An oven's thermostat must stay in contact with a removable baking plate. This part carries it. Heights are from the underside of the sheet that it is fixed to; distances are from the plate's axis.

- Fixing: two 3 mm rivets, 61 mm from the axis and 10 mm apart.
- The plate's underside is at 25.2 mm. The plate weighs 4.1 N, so contact force should be 1 to 3 N.
- The thermostat has a 16 mm cap, 9 mm high above a flange with two rivet holes 12 mm each side of the middle. Its body hangs below.
- The cap passes through a 17.5 mm hole in a sheet whose top is at 21.2 mm. With the plate out, a 20 N finger must not push it out of that hole.
- The oven's floor is at -24 mm.
- Surroundings reach about 260 °C.
- 50,000 a year.

Two demands pull apart: a soft push of 2 N in use, and a hard stop under a 20 N finger. One strip does both. It is 0.5 mm stainless spring steel 301, 22 mm wide, pierced and bent in a progressive die.

From the rivets it slopes up 16.7 mm to a flat with a 16.5 mm hole, and the thermostat's flange is riveted beneath. Before the plate presses it down, the slope stands 4 degrees steeper, about 3.3 mm at the cap. With a stiffness near 0.6 N/mm over 60 mm, that gives 2 N.

Beyond the thermostat the strip turns down into a leg that ends 2 mm above the oven's floor. Under the plate, the cap stands 4 mm above its hole's edge. A finger can push it 2 mm below that height before the leg lands, and I estimate less than 3 mm at 20 N, still to be tested. So the cap stays in the hole.

The model, in FreeCAD:

```python
"""Thermostat spring."""

import math
import FreeCAD as App
import Part
from FreeCAD import Vector

foot_h = 20
pan_t = 0.8
reflector_t = 0.6
bay_h = 20
terrace_h = 4
plate_t = 2
plate_z = 72
pan_z = foot_h + pan_t
under_z = pan_z + bay_h
floor_z = under_z + reflector_t
terrace_z = floor_z + terrace_h
rivet_clear = 3.2
thermostat_d = 16
thermostat_cap = 9
thermostat_hole_x = 12
spring_w, spring_t, spring_bend, spring_hole, spring_rivet_y = 22, 0.5, 2, thermostat_d + 0.5, 5
spring_end, spring_knee, spring_heel, spring_root = -20, 18, 47, 67
spring_rise = plate_z - plate_t - thermostat_cap + spring_t - (terrace_z - reflector_t)
spring_stop, spring_leg_bend = 2, 3  # its leg ends this far above the pan, so that a finger cannot push the cap out of its hole
spring_leg = plate_z - plate_t - thermostat_cap + spring_t - pan_z - spring_stop
terrace_r = 61  # where the two fixing rivets stand
spring_rivets = [(terrace_r, y) for y in (-spring_rivet_y, spring_rivet_y)]
thermostat_rivets = [(x, 0) for x in (-thermostat_hole_x, thermostat_hole_x)]

# the underside's corners at the knee and the heel sit back by the mitre of the sheet
mitre = spring_t * math.tan(math.atan2(spring_rise, spring_heel - spring_knee) / 2)

profile = [
    (spring_end, spring_rise - spring_leg),
    (spring_end, spring_rise),
    (spring_knee, spring_rise),
    (spring_heel, 0),
    (spring_root, 0),
    (spring_root, -spring_t),
    (spring_heel - mitre, -spring_t),
    (spring_knee - mitre, spring_rise - spring_t),
    (spring_end + spring_t, spring_rise - spring_t),
    (spring_end + spring_t, spring_rise - spring_leg),
]
outline = Part.makePolygon([Vector(x, -spring_w / 2, z) for x, z in profile + profile[:1]])
spring = Part.Face(outline).extrude(Vector(0, spring_w, 0))

# each bend: the inside first, then the outside around it
for x, z, radius in [
    (spring_end + spring_t, spring_rise - spring_t, spring_leg_bend),
    (spring_end, spring_rise, spring_leg_bend + spring_t),
    (spring_knee - mitre, spring_rise - spring_t, spring_bend),
    (spring_knee, spring_rise, spring_bend + spring_t),
    (spring_heel, 0, spring_bend),
    (spring_heel - mitre, -spring_t, spring_bend + spring_t),
]:
    corner = min(spring.Edges, key=lambda e: e.CenterOfMass.distanceToPoint(Vector(x, 0, z)))
    spring = spring.makeFillet(radius, [corner])

holes = [(0, 0, spring_hole)] + [(x, y, rivet_clear) for x, y in spring_rivets + thermostat_rivets]
drills = [
    Part.makeCylinder(d / 2, spring_rise + spring_t + 2, Vector(x, y, -spring_t - 1))
    for x, y, d in holes
]

result = spring.cut(drills)
Part.show(result)
```
